Each wheel pair of an underwater robot is steered by turning an upright tube. This gear turns the tube. Twenty are made a year.

Heights count from the lower bearing's top face.
- The tube is 29.98 mm in diameter, with a keyway 3 mm wide whose floor lies 13.8 mm from the axis. A standard 3 x 3 x 28 mm key fits it.
- The upper bearing starts at 28 mm. Both inner rings are 33.8 mm across at the shoulder, and only these may be touched.
- The driving pinion has 26 teeth, module 1.5, 20 degrees. Its axis is 46.5 mm away, and its teeth run from 16 to 26.5 mm.
- Three posts stand round the gear, their faces 30.5 mm from the axis.
- Torque on the tube is 2 N·m rated and 6.1 N·m when the servo stalls.
- It runs flooded in sea water, without grease.

Without grease in sea water I choose acetal, which runs dry and doesn't corrode. The blank is turned, the teeth hobbed and the keyway cut.

The axis distance fixes the count: 2 x 46.5/1.5 - 26 = 36 teeth. The tips reach 28.5 mm, 2 mm short of the posts. The face is 10 mm wide, from 16 to 26 mm. At stall the tooth load is 6.1/0.027 = 226 N, about 40 MPa at the root, under acetal's yield. At the rated torque it is 13 MPa.

The body fills the whole 28 mm between the bearings, so it also spaces them, and the key bears along its full length at about 8 MPa. Each end has a nose of 33.5 mm that touches the inner ring only. The keyway breaks through these thin noses, so a 46 mm hub between the lower nose and the teeth keeps 6 mm of plastic over it. The bore is 30.1 mm, which lets the tube slide in at assembly.

The model, in CadQuery:

```python
"""Swivel gear."""

import math
import cadquery as cq

LEAD_IN = 0.4
PLATE = 8
BOTTOM = 77
FLOOR_TOP = BOTTOM + PLATE
SWIVEL_BEARING = (30, 42, 7, 33.8)  # 6806
SEAT_DEPTH = 5
RING_NOSE = 33.5
LOWER_BEARING_Z = FLOOR_TOP - SEAT_DEPTH
BRIDGE_Z = 115
MODULE = 1.5
GEAR_TEETH = 36
BACKLASH = 0.2
PRESSURE = 20
GEAR_Z, GEAR_FACE, GEAR_HUB, GEAR_NOSE_L = 103, 10, 46, 2
GEAR_FOOT = LOWER_BEARING_Z + SWIVEL_BEARING[2]
KEY_W = 3
KEY_SUNK = 1.2


def polar(r, angle):
    return r * math.cos(math.radians(angle)), r * math.sin(math.radians(angle))


def gear_outline(teeth, z):
    """Involute teeth, one of them on +x."""
    pitch_r = MODULE * teeth / 2
    base_r, root_r, tip_r = pitch_r * math.cos(math.radians(PRESSURE)), pitch_r - 1.25 * MODULE, pitch_r + MODULE
    roll = lambda r: math.degrees(math.tan(math.acos(base_r / r)) - math.acos(base_r / r))
    half = lambda r: math.degrees((math.pi * MODULE - BACKLASH) / (4 * pitch_r)) + roll(pitch_r) - roll(r)
    outline = cq.Workplane("XY", origin=(0, 0, z)).moveTo(*polar(root_r, -half(base_r)))
    for angle in (k * 360 / teeth for k in range(teeth)):
        outline = (
            outline.lineTo(*polar(base_r, angle - half(base_r)))
            .threePointArc(polar(pitch_r, angle - half(pitch_r)), polar(tip_r, angle - half(tip_r)))
            .lineTo(*polar(tip_r, angle + half(tip_r)))
            .threePointArc(polar(pitch_r, angle + half(pitch_r)), polar(base_r, angle + half(base_r)))
            .lineTo(*polar(root_r, angle + half(base_r)))
            .lineTo(*polar(root_r, angle + 360 / teeth - half(base_r)))
        )
    return outline.close()


KEY_FLOOR = SWIVEL_BEARING[0] / 2 - KEY_SUNK
KEYWAY_TO = KEY_FLOOR + KEY_W + 0.1
GEAR_L, GEAR_BORE, GEAR_LOW = BRIDGE_Z - GEAR_FOOT, SWIVEL_BEARING[0] + 0.1, GEAR_Z - GEAR_FOOT

hub = cq.Workplane("XY", origin=(0, 0, GEAR_NOSE_L)).circle(GEAR_HUB / 2).extrude(GEAR_LOW - GEAR_NOSE_L)
nose = cq.Workplane("XY").circle(RING_NOSE / 2).extrude(GEAR_L)
bore = cq.Workplane("XY").circle(GEAR_BORE / 2).extrude(GEAR_L)
keyway = cq.Workplane("XY").box(KEYWAY_TO, KEY_W, GEAR_L, centered=(False, True, False))

result = (
    gear_outline(GEAR_TEETH, GEAR_LOW)
    .extrude(GEAR_FACE)
    .union(hub)
    .union(nose)
    .cut(bore)
    .faces("<Z")
    .edges(cq.selectors.RadiusNthSelector(0))
    .chamfer(LEAD_IN)
    .cut(keyway)
)
```
